On one pivot of a bicycle multi-tool, rings fill the stack and take the torque of the 6 mm hex key from its eye. Each has 3.3 mm of length on a 5.9 mm sleeve; the eye bears on it with a flat land that starts at a radius of 5.35 mm and runs to 6.75 mm, and a lever's hook with an inner radius of 6.6 mm is stowed round two of the rings. The key puts a 20 N m couple on the faces, the ring must let the eye turn without being dented, and 400,000 a year are wanted for wet, gritty use.

The outside diameter is squeezed from two sides. The land needs as much face as it can get, and the hook leaves a radius of 6.6 mm. At 13 mm across, the ring clears the hook by 0.1 mm.

Only 0.1 mm is chamfered off the rim, so the land bears from 5.35 to 6.4 mm. Over a full ring of that width, 20 N m gives a peak pressure of about 190 MPa, and more because a curled eye is not a closed ring. Aluminium would have little in reserve and would wear under the turning eye. The spacer is therefore 42CrMo4, hardened to 42 HRC and nickel plated.

The bore is 6.1 mm, 0.2 mm over the sleeve. The ring is cold formed and pierced like a nut, which suits 400,000 a year and gives flat faces.

The part in CadQuery (millimetres):

```python
"""Spacer."""

import cadquery as cq

PIVOT_HOLE = 6
SPACER_D, SPACER_T, SPACER_EDGE = 13, 3.3, 0.1  # hardened, to take the 6 mm key's torque from its eye
EYE_PLAY = 0.1


def make_ring(outside, bore, thickness):
    return cq.Workplane("XY").circle(outside / 2).circle(bore / 2).extrude(thickness)


spacer = (
    make_ring(SPACER_D, PIVOT_HOLE + EYE_PLAY, SPACER_T)
    .edges(cq.selectors.RadiusNthSelector(-1))
    .chamfer(SPACER_EDGE)
)

result = spacer
```
